Welding torches are bolted to and taken off this part, the last one of a robot's wrist, by hirers who aren't gentle; it passes on up to 25 N m of twist, and 200 are needed a year. Toward the tool it must offer a 44 mm bore, a 62 h7 spigot 6 high, eight M4 threads on a 56 circle and a 4 mm pin, with the spigot's end, on which the tool seats, 12 mm in front of the reducer's output face. That output is 76 mm across, with eight M3 threads and a 4 mm dowel hole on a 69 circle; a tube's collar, 48 × 1.5, lies on it, and the standing case begins 3 mm behind it. The tool's rim stops 0.2 mm short of the face round the spigot. To set the axis's zero, a 4 mm key must line up a notch in this part's edge, a quarter turn from the dowel hole, with one in the standing wrist.

The tool's M4 threads sit on a 56 circle inside a 62 spigot, so only 1 mm of metal is left outside them, and they are used often. That asks for strong steel: 42CrMo4, turned from tube, drilled, tapped, reamed and blackened.

The flange is 80 mm across. A rim 2 mm deep reaches over the 76 mm output and centres on it, and still clears the standing case by 1 mm. A second step, 48.2 across, makes room for the tube's collar.

Eight M3 screws hold it from the front. Their heads must lie under the face round the spigot, so they sit in 6 mm spot faces, 3.2 deep, that just miss the spigot; 2.8 mm of steel stays under each head. At about 3.5 kN each they hold 8 × 3.5 kN × 0.15 × 34.5 mm = 145 N m by friction, against 25. A dowel hole on the 69 circle clocks the flange, and a 4 mm pin hole, 7 deep, clocks the tool. For the zero key a half-round notch, 4 wide and 2 deep, is milled in the edge from the front.

CAD program (CadQuery, mm):

```python
"""Tool flange. z = 0 is the rear of its rim, 2 behind the reducer's output face; the tool lies toward +z."""

import math
import cadquery as cq

LEAD_IN = 0.5
PLAY = 0.1
NOTCH_W = 4  # each axis has two zero notches, which a 4 mm key lines up in the calibration pose
DRILL_POINT = 0.3  # height of a 118 degree point, in diameters
CLEARANCE = {3: 3.4, 4: 4.5, 5: 5.5, 6: 6.6, 8: 9, 10: 11, 16: 18}


def polar(r, degrees):
    return r * math.cos(math.radians(degrees)), r * math.sin(math.radians(degrees))


SMALL_DOWEL = (4, 10, 6)
RING_PRESS = 0.01
TWIST_OUT_D = 76
TWIST_OUT_X = 121
TWIST_OUT_PCD = 69
TWIST_TUBE_COLLAR = (48, 1.5)
FLANGE_D, FLANGE_REAR, FLANGE_FACE = 80, 119, 127
FLANGE_BORE, FLANGE_SPIGOT, FLANGE_PCD = 44, (62, 6), 56  # hollow tool flange: 62 h7 spigot, 8 x M4 on 56, one 4 H7 pin

FLANGE_T, FLANGE_RECESS = FLANGE_FACE - FLANGE_REAR, TWIST_OUT_X - FLANGE_REAR
FLANGE_TOP = FLANGE_T + FLANGE_SPIGOT[1]
FLANGE_PIN_ANGLE, TOOL_PIN = 22.5, (4, 10, 7)  # a diamond pin, since the spigot centres the tool; its lands stand square to the radius

r, bore, spigot, recess = FLANGE_D / 2, FLANGE_BORE / 2, FLANGE_SPIGOT[0] / 2 - 0.01, TWIST_OUT_D / 2 + 0.02
collar, floor = TWIST_TUBE_COLLAR[0] / 2 + PLAY, FLANGE_RECESS + TWIST_TUBE_COLLAR[1] + PLAY
flange = (
    cq.Workplane("XZ")
    .polyline([
        (bore, floor), (collar, floor), (collar, FLANGE_RECESS), (recess, FLANGE_RECESS),
        (recess, LEAD_IN), (recess + LEAD_IN, 0), (r, 0), (r, FLANGE_T - LEAD_IN),
        (r - LEAD_IN, FLANGE_T), (spigot, FLANGE_T), (spigot, FLANGE_TOP - 0.3), (spigot - 0.3, FLANGE_TOP),
        (bore + LEAD_IN, FLANGE_TOP), (bore, FLANGE_TOP - LEAD_IN),
    ])
    .close()
    .revolve(360, (0, 0), (0, 1))
)

# Tool threads, through
taps = cq.Workplane("XY").polarArray(FLANGE_PCD / 2, 0, 360, 8).circle(4 / 2).extrude(FLANGE_TOP + 1)

# Reamed pin hole, with its drill running 1 deeper
pin_r, pin_depth = TOOL_PIN[0] / 2 - RING_PRESS, TOOL_PIN[2]
drill = round(2 * pin_r - 0.2, 1)
pin = (
    cq.Workplane("XZ")
    .polyline([
        (0, 0.01), (pin_r, 0.01), (pin_r, -pin_depth), (drill / 2, -pin_depth),
        (drill / 2, -pin_depth - 1), (0, -pin_depth - 1 - DRILL_POINT * drill),
    ])
    .close()
    .revolve(360, (0, 0), (0, 1))
    .translate((*polar(FLANGE_PCD / 2, FLANGE_PIN_ANGLE), FLANGE_TOP))
)

# Screws to the reducer: spot faces and clearance holes
spots = (
    cq.Workplane("XY", origin=(0, 0, FLANGE_T - 3.2))
    .polarArray(TWIST_OUT_PCD / 2, 22.5, 360, 8)
    .circle(6 / 2)
    .extrude(4)
)
holes = (
    cq.Workplane("XY")
    .polarArray(TWIST_OUT_PCD / 2, 22.5, 360, 8)
    .circle(CLEARANCE[3] / 2)
    .extrude(FLANGE_T)
)

# Clocks the flange on its reducer; the pin is pressed in here, and slides into the reducer.
dowel = (
    cq.Workplane("XY")
    .center(TWIST_OUT_PCD / 2, 0)
    .circle(SMALL_DOWEL[0] / 2 - RING_PRESS)
    .extrude(FLANGE_T + 1)
)

# Zero notch
notch = (
    cq.Workplane("XY", origin=(0, FLANGE_D / 2 + 2, FLANGE_T - 5))
    .slot2D(4 + NOTCH_W, NOTCH_W, 90)
    .extrude(5 + 0.5)
)

result = flange.cut(taps).cut(pin).cut(spots).cut(holes).cut(dowel).cut(notch)
```
